This plate closes the rear end of a low, welded carrier chassis and ties its two sides together. Heights are from the floor with the carrier empty; widths are from the centre line, plus to the right as seen from the carrier's front.

- Two side webs, 8 mm thick, meet its front face with their outer faces at ±330; top plates (upper face 202) and edge sills also end there.
- A folded cover on each side, right and left, wraps its top corner there: inner faces at ±617, underside at 202, inside bend radius 4.
- Keep at least 10 mm off the floor.
- Two cable pipes, 60.3 outside and 54.5 inside, are joined to its rear face at −200 and +20, height 60. Their cables pass through in grommets for a 50 mm hole.
- A service socket sits at +300, height 110: cable passage 22, two M4 screws 35 above and below.
- Two brackets on the rear face hold a cabinet of at most 40 kg, its centre about 135 mm behind.
- Indoor use; 40 a year.

The plate has to join everything at the rear by welding, so I take weldable S235, laser-cut in one outline. At 8 mm it matches the side webs, and it holds the socket's M4 threads without nuts. The cabinet's moment is only 400 N x 0.135 m = 54 N m.

The outline is 1,234 mm wide, to touch both covers, and runs from 15 to 202 mm above the floor. The two top corners are cut off by 4 x 4 mm, because square ones would foul the covers' inside bends.

The cable holes are 50 mm, so each lies inside its pipe's 54.5 mm bore and leaves a 2.25 mm ledge all round. The holes are finished in a jig after welding, when the plate has stopped moving. Then the chassis is painted, with the threads masked.

The model, in build123d:

```python
"""Rear plate, lying on its rear face: X is the width from the centre line, Y the height above the floor."""

from build123d import *

SIDES = (1, -1)  # above, below
CUT = Mode.SUBTRACT
BASE_W = 1240
GAP = 15
STEP_Z = 205
TREAD_T = 3
TREAD_R = 4
PLATE = 8
FRAME_X = BASE_W / 2 - TREAD_T
FRAME_Z = STEP_Z - TREAD_T
CABLE_HOLE = 50
CONDUIT_XS = (-200, 20)
CONDUIT_Z = 60
SOCKET_X, SOCKET_Z, SOCKET_PITCH = 300, 110, 70


def holes(d, spots):
    with Locations(*spots):
        Circle(d / 2, mode=CUT)


def shape(*points, mode=Mode.ADD):
    area = sum(a[0] * b[1] - a[1] * b[0] for a, b in zip(points, points[1:] + points[:1]))
    Polygon(*(points if area > 0 else points[::-1]), align=None, mode=mode)


def end_plate_outline():
    shape((-FRAME_X, GAP), (FRAME_X, GAP), (FRAME_X, FRAME_Z - TREAD_R), (FRAME_X - TREAD_R, FRAME_Z), (TREAD_R - FRAME_X, FRAME_Z), (-FRAME_X, FRAME_Z - TREAD_R))


with BuildPart() as plate:
    with BuildSketch():
        end_plate_outline()
        holes(CABLE_HOLE, [(x, CONDUIT_Z) for x in CONDUIT_XS])
        holes(22, [(SOCKET_X, SOCKET_Z)])
        holes(4, [(SOCKET_X, SOCKET_Z + s * SOCKET_PITCH / 2) for s in SIDES])
    extrude(amount=PLATE)

result = plate.part
```
